We need the middle section of a small servo motor's frame, 59 mm long between its end parts, 10,000 a year. It must hold a segmented steel stator, 60.09 mm across and 25.55 long, starting 17 mm from the front face, against 1.5 N m, clock it by a 2 mm pin from below at 39.5 mm, and shed about 35 W into 40 °C air and the front flange. In front it takes a 58 mm spigot and four M3 screws at ±16.5 across and ±30 up; behind, a 60 mm spigot and four M4 screws at ±29 both ways, driven from the front and threaded into the rear part; both spigots are 5 mm long with O-rings. M5 mounting screws with 8.5 mm heads, on a 75 mm circle at the corners, must be reachable from behind the flange, and all of it must stay within 80 mm square.

Heat and a constant section point to an extrusion in 6063-T6, which conducts about twice as well as a die-casting alloy. The profile is 70 mm square. Twelve grooves a side, 1 mm deep, add about 16 mm of surface to each 70 mm side and leave 4 mm of wall over the stator.

The bore is 60 mm with a step to 58, which is the stator's stop. Both diameters can be reached from the rear in one clamping, so they run true. The bore is 0.09 mm smaller than the stator; heated by 150 K it opens by 0.2 mm and the stator drops in.

Scallops of 15.5 mm open the corners for 40 mm, so the mounting screws and their key come in from outside. They leave 2.5 mm of wall. The M4 heads sink into the scallop floors, each with a drain slot. The pin's hole lets a 6 mm pin stand 1 mm into the bore. A recess 0.2 mm deep on top seats the rating label.

The part in build123d (millimetres):

```python
"""Stator housing."""

from functools import cache
from math import radians, tan
from build123d import *

SIDE, CORNER_R = 70, 4
FLANGE_T = 9
HOUSING_L = 59
LEAD = 0.5  # lead-in chamfers
TAP_DRILL = {2: 1.6, 2.5: 2.05, 3: 2.5, 4: 3.3}
PITCH = {2: 0.4, 2.5: 0.45, 3: 0.5, 4: 0.7}
FLANGE_SCREWS = [(x, y) for x in (-16.5, 16.5) for y in (-30, 30)]
FLANGE_THREAD = 7.5
RIB_PITCH, GROOVE_W, GROOVE_DEPTH = 3.3, 1.1, 1
GROOVE_GROUPS = [(-20.6, 2), (-12.2, 6), (11.7, 4)]  # lowest groove and count; flat bands lie between
SCORES, SCORE_W, SCORE_DEPTH = (14, 8), 1, 0.6
LABEL_DEPTH = 0.2
CORNER_AT, SCALLOP_AT, SCALLOP_D, SCALLOP_L = 29, 28.5, 15.5, 40
SCALLOPS = [(x, y) for x in (-SCALLOP_AT, SCALLOP_AT) for y in (-SCALLOP_AT, SCALLOP_AT)]
CORNERS = [(x, y) for x in (-CORNER_AT, CORNER_AT) for y in (-CORNER_AT, CORNER_AT)]
CORNER_SINK_D, CORNER_SINK = 8, 7.5
DRAIN_AT, DRAIN_W, DRAIN_DEPTH = 25.5, 1.5, 4.4
SEAM_Z, SEAM_FROM, SEAM_W, SEAM_DEPTH = 48, 24, 1, 0.3
FRONT_BORE = 58  # its step is the stator's shoulder
DOWEL_L = 6
DOWEL_HOLE = 1.98
STATOR_PIN_Z = 39.5
PANEL_FROM = -28
STATOR_D = 60
STACK_X = 26
ON_BASE = (Align.CENTER, Align.CENTER, Align.MIN)


def lean(length, angle):
    return length * tan(radians(angle))


def outline(corners, plane=Plane.XY):
    """A face through corners (x, y), or (x, y, radius) where they are rounded."""
    with BuildSketch(plane) as sketch:
        Polygon(*[c[:2] for c in corners], align=None)
        for radius in {c[2] for c in corners if len(c) > 2}:
            spots = [Vector(c[:2]) for c in corners if c[2:] == (radius,)]
            fillet([v for v in sketch.vertices() if any((Vector(v) - s).length < 1e-4 for s in spots)], radius)
    return sketch.sketch


def section(points):
    """Half a section through (radius, z), to revolve about z."""
    return outline(points, Plane.XZ)


def drill_depth(size, thread):
    """The depth of the tap drill's full diameter under a blind thread."""
    return thread + 3 * PITCH[size]


@cache
def tapped_hole(size, thread):
    """A blind tapped hole that runs from z = 0 downward."""
    r, depth = TAP_DRILL[size] / 2, drill_depth(size, thread)
    with BuildPart() as hole:
        revolve(section([(0, 0), (size / 2, 0), (size / 2, -thread), (r, -thread), (r, -depth), (0, -depth - lean(r, 31))]), Axis.Z)
    return hole.part


def housing_corners():
    """The extrusion's outside: cooling grooves on both sides and two score lines on top."""
    half, w, root = SIDE / 2, GROOVE_W / 2, SIDE / 2 - GROOVE_DEPTH
    grooves = [first + k * RIB_PITCH for first, count in GROOVE_GROUPS for k in range(count)]
    side = [c for y in grooves for c in ((half, y - w, 0.4), (root, y - w, 0.4), (root, y + w, 0.4), (half, y + w, 0.4))]
    side = [(half, -half, CORNER_R), *side, (half, half, CORNER_R)]
    top = [c for x in SCORES for c in ((x + SCORE_W / 2, half), (x, half - SCORE_DEPTH), (x - SCORE_W / 2, half))]
    return side + top + [(-x, y, r) for x, y, r in reversed(side)]


def seal_lead(bore, z, way):
    """The 30 degree lead-in of a bore that an O-ring enters."""
    return [(bore / 2 + LEAD, z), (bore / 2, z + way * 0.9)]


STATOR_SEAT_Z = STACK_X - FLANGE_T
HOUSING_BORE = [*seal_lead(FRONT_BORE, 0, 1), (FRONT_BORE / 2, STATOR_SEAT_Z), (STATOR_D / 2, STATOR_SEAT_Z), *seal_lead(STATOR_D, HOUSING_L, -1)[::-1]]
SEAMS = [((SEAM_FROM, SEAM_Z), (SIDE / 2, SEAM_Z)), ((-SEAM_FROM, SEAM_Z), (-SIDE / 2, SEAM_Z)), ((PANEL_FROM, SEAM_Z), (PANEL_FROM, HOUSING_L + 1))]

with BuildPart() as housing:
    extrude(outline(housing_corners()), HOUSING_L)
    revolve(section([(0, 0), *HOUSING_BORE, (0, HOUSING_L)]), Axis.Z, mode=Mode.SUBTRACT)
    # scallops for the mounting screws; the housing screws are sunk in their floors
    with Locations(*SCALLOPS):
        Cylinder(SCALLOP_D / 2, SCALLOP_L, align=ON_BASE, mode=Mode.SUBTRACT)
    with Locations(*CORNERS):
        Cylinder(CORNER_SINK_D / 2, SCALLOP_L + CORNER_SINK, align=ON_BASE, mode=Mode.SUBTRACT)
        Hole(4.5 / 2)
    # a drain slot from each screw pocket
    for k in range(4):
        with BuildSketch(Plane.XZ.rotated((0, 0, 90 * k)).offset(SIDE / 2)):
            with Locations((DRAIN_AT, SCALLOP_L + CORNER_SINK / 2 - 1)):
                SlotOverall(CORNER_SINK + 2, DRAIN_W, rotation=90)
        extrude(amount=-DRAIN_DEPTH, mode=Mode.SUBTRACT)
    for x in (SIDE / 2 - SEAM_DEPTH, -SIDE / 2):
        with BuildSketch(Plane.YZ.offset(x)):
            for start, end in SEAMS:
                SlotCenterPoint((Vector(start) + Vector(end)) / 2, end, SEAM_W)
        extrude(amount=SEAM_DEPTH, mode=Mode.SUBTRACT)
    # a dowel through the underside clocks the stator
    with Locations(Location((0, -SIDE / 2, STATOR_PIN_Z), (90, 0, 0))):
        Hole(DOWEL_HOLE / 2, DOWEL_L)
    # seat of the rating label
    with Locations((0, SIDE / 2, 0)):
        Box(SIDE, 2 * LABEL_DEPTH, SCALLOP_L, align=ON_BASE, mode=Mode.SUBTRACT)
    with Locations(*FLANGE_SCREWS):
        add(tapped_hole(3, FLANGE_THREAD), rotation=(180, 0, 0), mode=Mode.SUBTRACT)

result = housing.part
```
